When the lantern's door is shut, a vertical wire bolt on the door drops into this piece on the post beside it. One per lantern, 60,000 a year.

Heights are from the floor, sideways positions from the middle of the lantern's door side. The post offers a flat face from 17.5 to 22.5 mm. The bolt is 2 mm wire with a pointed end. Its axis is at 19.5 mm and stands 5.5 mm out from that face. Its tip is at 25 mm when lifted and 14.5 mm when down. The door's edge is at 16 mm, and a bolt guide on the door comes down to 25 mm; touch neither.

The door can sag 0.3 mm, and the bolt must still find its way in. Pulling at the shut door puts 10 N on this piece, straight out from the post. It is painted after fixing.

A sleeve on a stand is needed, and one strip of 0.5 mm DC01 steel gives both. The strip is 14 mm tall and sits 9.5 to 23.5 mm above the floor. The lifted bolt clears it by 1.5 mm, and the lowered one enters by 9 mm.

A foot with 4.0 mm of flat lies on the post. The strip then turns straight out and curls 300 degrees back over the foot, so nothing comes nearer to the door than 17.5 mm. The 3.0 mm bore leaves 0.5 mm all round the 2 mm wire, enough for the door's sag and the paint.

The 10 N acts 1.75 mm from the upright's middle: 17.5 / 0.58 = 30 MPa.

Between foot and curl there is 3 mm of space. A flat electrode goes in there, so the foot can be spot welded. The piece is parted, curled and stood up in a progressive die.

The part in CadQuery (millimetres):

```python
"""Keeper.

x runs up, from 16.5 above the floor (the strip's mid-height). y runs towards the door,
from the foot's end at 22.5 from the middle of the door side. z runs out from the post's face.
"""

from math import cos, radians, sin, tan
import cadquery as cq

T = 0.5  # sheet
BEND_R = 0.5
FOLD = BEND_R + T  # what a square bend adds to a leg
TAN30 = tan(radians(30))
APOTHEM = 40  # axis to the outside of the posts
POST_BEND_X = (APOTHEM - FOLD) * TAN30
LATCH_EDGE = 17.5
GLASS_T = 2.3
GLASS_SEAT = GLASS_T + 0.5  # room for the glass's scatter of 0.2 and for paint
DOOR_DEPTH = 2 * T + GLASS_SEAT
DOOR_FACE = APOTHEM + DOOR_DEPTH
CURL = 300
GUIDE_R = 1.2
KEEPER_R = 1.5
BOLT_OUT = DOOR_FACE + T + GUIDE_R
STRAP_H = 14


def point(centre, radius, angle):
    """(y, z) on a bend, at an angle from +y."""
    a = radians(angle)
    return centre[0] + radius * cos(a), centre[1] + radius * sin(a)


leg = POST_BEND_X - LATCH_EDGE - FOLD
bend = (leg, FOLD)  # centre of the square bend
curl = (leg + FOLD - T - KEEPER_R, BOLT_OUT - APOTHEM)  # centre of the curl

result = (
    cq.Workplane("YZ")
    .moveTo(0, 0)
    .lineTo(leg, 0)
    .threePointArc(point(bend, FOLD, -45), point(bend, FOLD, 0))
    .lineTo(*point(curl, KEEPER_R + T, 0))
    .threePointArc(point(curl, KEEPER_R + T, CURL / 2), point(curl, KEEPER_R + T, CURL))
    .lineTo(*point(curl, KEEPER_R, CURL))
    .threePointArc(point(curl, KEEPER_R, CURL / 2), point(curl, KEEPER_R, 0))
    .lineTo(*point(bend, BEND_R, 0))
    .threePointArc(point(bend, BEND_R, -45), (leg, T))
    .lineTo(0, T)
    .close()
    .extrude(STRAP_H / 2, both=True)
)
```
